A pool cleaner moves by shutting two water passages in turn, and this part gives its rocking wedge something to shut against, about ten times a second, with 0.38 bar pulses in gritty, chlorinated water. Taking the wedge's 4 mm pivot pin as datum, the wedge is 53.5 mm wide with 56 mm sealing faces at 30 degrees to each other, 4.5 mm from the pin's centre, and swings 20 degrees; the 3.5 mm divider between the passages ends 10.8 mm above the pin, and the part rests on a flat spigot 63 mm below it. It slides from below into a rounded-square bore, 68.6 mm across at the bottom, with two opposed grooves 7.2 mm wide between 2.5 mm ribs; three ribs end 60.4 mm below the pin and one runs right down. We need 30,000 a year.

Half the wedge's angle plus half its swing gives 15 + 10 = 25 degrees, so two flat seats stand in a V at that angle to the centre plane. Each has a window of about 44 × 40 mm, which leaves the wedge a ledge of nearly 5 mm at the sides and 5 mm at its free edge. The chamber is 55 mm wide, so sand has 0.75 mm on each side.

It is an ASA moulding with 2.5 mm walls. The core shuts off across both windows, and a slide each side forms a tongue and a pin hole. The tongues run in the bore's grooves with 0.15 mm of play and pass side thrust to the tube. Above the crest a fork laps the divider by 4.2 mm; its 0.4 mm of play keeps load off it. The base plate is trapped between rib ends and spigot, with a notch for the long rib.

The part in CadQuery (millimetres):

```python
"""Valve seat."""

import math
import cadquery as cq

WALL = 2.5
DRAFT = 1
PLAY = 0.25  # running play between mouldings, a side
SLIP = 0.15  # play of mouldings that slide together, a side
CEMENT = 0.1  # bond line
TUBE_START, TUBE_END = 67, 587
TUBE_HALF = (37, 31.8)
TUBE_CORNERS = [(TUBE_START, 9), (96, 9), (130, 12), (165, 17), (200, 21), (260, 24), (400, 27.5), (TUBE_END, TUBE_HALF[1])]
CROWN = 6  # degrees by which each side bulges at its ends
HEAD_END = 89
VALVE_AT = 152
SEAT_ANGLE = 25
CHAMBER, WINDOW_W, WINDOW = (55, 60), 44, (11, 51)
CREST = 8
FORK_H = 7
FORK_T = 1.5
FORK_PLAY = 0.4  # more than the tongues have, so that the fork only laps the divider and carries no load
TONGUE_ROOT, TONGUE_CHANNEL, TONGUE_LEAD = 29, (3, 3.5), (0.5, 1.5)
APEX_R = 4.5
VALVE_PIN_HOLE = 4.2
DIVIDER_END = TUBE_END - WALL
DIVIDER_T = 3.5
DIVIDER_EDGE = 7
GUIDE_H = 2.5
GUIDE_T = 1.1
GUIDE_DRAFT = 10


def sin(degrees):
    return math.sin(math.radians(degrees))


def cos(degrees):
    return math.cos(math.radians(degrees))


def tan(degrees):
    return math.tan(math.radians(degrees))


def between(x, rows):
    """The value at x on straight lines through rows of (x, value)."""
    (x0, a), (x1, b) = next((pair for pair in zip(rows, rows[1:]) if x <= pair[1][0]), rows[-2:])
    return a + (b - a) * (x - x0) / (x1 - x0)


def tube_half(z):
    return between(z, [(TUBE_START, TUBE_HALF[0]), (TUBE_END, TUBE_HALF[1])])


def crowned_point(half, corner, angle):
    """The point of a crowned, rounded square whose normal lies at angle, from 0 to 90 degrees."""
    if angle > 45:
        return crowned_point(half, corner, 90 - angle)[::-1]
    k = cos(CROWN) - sin(CROWN)
    side = (half - corner * k) / (1 - k)
    if angle <= CROWN:
        return half - side * (1 - cos(angle)), side * sin(angle)
    centre = (side - corner) * sin(CROWN)
    return centre + corner * cos(angle), centre + corner * sin(angle)


def eight_arcs(right, z):
    """A wire of eight arcs at height z, symmetric in X, from nine points that run up its right side."""
    ring = [*right, *[(-x, y) for x, y in right[-2:0:-1]]]
    arcs = [cq.Edge.makeThreePointArc(*(cq.Vector(*ring[(k + i) % 16], z) for i in (1, 2, 3))) for k in range(0, 16, 2)]
    return cq.Wire.assembleEdges(arcs)


def tube_section(z, inset=0.0):
    quarter = [crowned_point(tube_half(z) - inset, between(z, TUBE_CORNERS) - inset, a) for a in (0, CROWN, 45, 90 - CROWN, 90)]
    return eight_arcs([(x, -y) for x, y in quarter[:0:-1]] + quarter, z)


def tube_form(start, end, inset=0.0):
    """The tube's outer form from start to end, or the form that lies inset inside it."""
    stations = [start, *[z for z, _ in TUBE_CORNERS[1:-1] if start < z < end], end]
    return cq.Solid.makeLoft([tube_section(z, inset) for z in stations], True)


def guide_rib(start, side, face, play=0.0):
    """One of the four ribs that run up the bore's sides to its shoulder; each pair is a groove for the divider."""
    near, far, depth = DIVIDER_EDGE / 2 + CEMENT - play, DIVIDER_EDGE / 2 + CEMENT + GUIDE_T + play, GUIDE_H + play + 0.5
    spread = depth * tan(GUIDE_DRAFT)

    def section(z):
        tip = tube_half(z) - WALL - GUIDE_H - play
        corners = [(tip + depth, near - spread), (tip, near), (tip, far), (tip + depth, far + spread)]
        return cq.Wire.makePolygon([cq.Vector(side * x, face * y, z) for x, y in corners], close=True)

    return cq.Solid.makeLoft([section(start), section(DIVIDER_END + 0.5)], True)


def wedge_point(angle, along, out):
    """A point in the Y-Z plane, along a face that leans by angle from -Z, and out from the line through the pin."""
    return along * sin(angle) + out * cos(angle), -along * cos(angle) + out * sin(angle)


def seat_form(grow, bottom):
    """The valve chamber about the pin, grown by a wall."""
    reach, half = APEX_R + grow, CHAMBER[1] / 2 + grow
    knee = wedge_point(SEAT_ANGLE, (half - reach * cos(SEAT_ANGLE)) / sin(SEAT_ANGLE), reach)
    right = [(half + 0.2, bottom), knee, wedge_point(SEAT_ANGLE, 0, reach)]
    top = APEX_R + grow + 2
    low, high = CHAMBER[0] / 2 + grow + (top - bottom) * tan(0.6), CHAMBER[0] / 2 + grow
    ends = (
        cq.Workplane("XZ")
        .polyline([(-low, bottom), (low, bottom), (high, top), (-high, top)])
        .close()
        .extrude(CHAMBER[1], both=True)
    )
    return (
        cq.Workplane("YZ")
        .polyline([*right, *[(-y, z) for y, z in right[::-1]]])
        .close()
        .extrude(CHAMBER[0], both=True)
        .union(cq.Workplane("YZ").circle(reach + 0.4).extrude(CHAMBER[0], both=True))
        .intersect(ends)
    )


SEAT_BASE = HEAD_END - VALVE_AT
WINDOW_LINE = [wedge_point(SEAT_ANGLE, WINDOW[0], APEX_R + WALL - 0.1), wedge_point(SEAT_ANGLE, WINDOW[1], APEX_R + 0.1)]


def seat_tongue():
    """Rides between a pair of guide ribs from the seat's rim to its crest, and passes each beat's side thrust to the tube."""
    def wall(z):
        return tube_half(VALVE_AT + z) - WALL

    def trapezium(flank, z):
        corners = [*[(x, -y) for x, y in flank], *flank[::-1]]
        return cq.Wire.makePolygon([cq.Vector(x, y, z) for x, y in corners], close=True)

    def section(z, lead_in=0.0):
        half = DIVIDER_EDGE / 2 + CEMENT - SLIP - lead_in
        return trapezium([(x, half - (x - wall(z) + GUIDE_H) * tan(GUIDE_DRAFT)) for x in (TONGUE_ROOT, wall(z))], z)

    def channel(z):
        width, depth = TONGUE_CHANNEL
        return trapezium([(wall(z) - depth + x, width / 2 + x * tan(2 * DRAFT)) for x in (0, depth + 1)], z)

    body = cq.Solid.makeLoft([section(SEAT_BASE), section(CREST - TONGUE_LEAD[1]), section(CREST, TONGUE_LEAD[0])], True)
    return cq.Workplane(obj=body).cut(cq.Solid.makeLoft([channel(SEAT_BASE + WALL), channel(CREST + 1)], True))


to_seat = cq.Location(cq.Vector(0, 0, -VALVE_AT))

seat = seat_form(WALL, SEAT_BASE).union(
    cq.Workplane("XY", origin=(0, 0, SEAT_BASE)).box(80, 80, WALL, centered=(True, True, False))
)
# The notch takes the long guide rib.
seat = seat.cut(guide_rib(TUBE_START, 1, 1, PLAY).moved(to_seat))
# The crest and a tongue on each side carry the divider down to the rim.
crest = (
    cq.Workplane("YZ")
    .polyline([(-1.5, SEAT_BASE), (1.5, SEAT_BASE), (0.8, CREST), (-0.8, CREST)])
    .close()
    .extrude(TONGUE_ROOT, both=True)
)
tongue = seat_tongue()
seat = seat.union(crest).union(tongue).union(tongue.rotate((0, 0, 0), (0, 0, 1), 180))
seat = seat.intersect(cq.Workplane(obj=tube_form(HEAD_END - 1, VALVE_AT + CREST + 1, WALL + SLIP).moved(to_seat)))
# The fork laps the divider's end.
slot, top = DIVIDER_T / 2 + FORK_PLAY, CREST + FORK_H
fork = (
    cq.Workplane("YZ")
    .polyline([(slot - 0.05, APEX_R + 1), (slot + FORK_T + 0.2, APEX_R + 1), (slot + FORK_T, top), (slot + 0.6, top), (slot + 0.05, top - 1)])
    .close()
    .extrude(CHAMBER[0] / 2 + WALL - 0.3, both=True)
)
seat = seat.union(fork).union(fork.mirror("XZ"))
seat = seat.cut(seat_form(0, SEAT_BASE - 1))
# A window in each seat
top, low = (cq.Vector(0, *p) for p in WINDOW_LINE)
window = (
    cq.Workplane(cq.Plane((top + low) * 0.5, cq.Vector(1, 0, 0), (top - low).cross(cq.Vector(1, 0, 0))))
    .placeSketch(cq.Sketch().rect(WINDOW_W, (top - low).Length).vertices().fillet(3))
    .extrude(WALL + 0.3, both=True, taper=-4)
)
seat = seat.cut(window).cut(window.mirror("XZ"))
seat = seat.cut(cq.Workplane("YZ").circle(VALVE_PIN_HOLE / 2).extrude(40, both=True))

result = seat
```
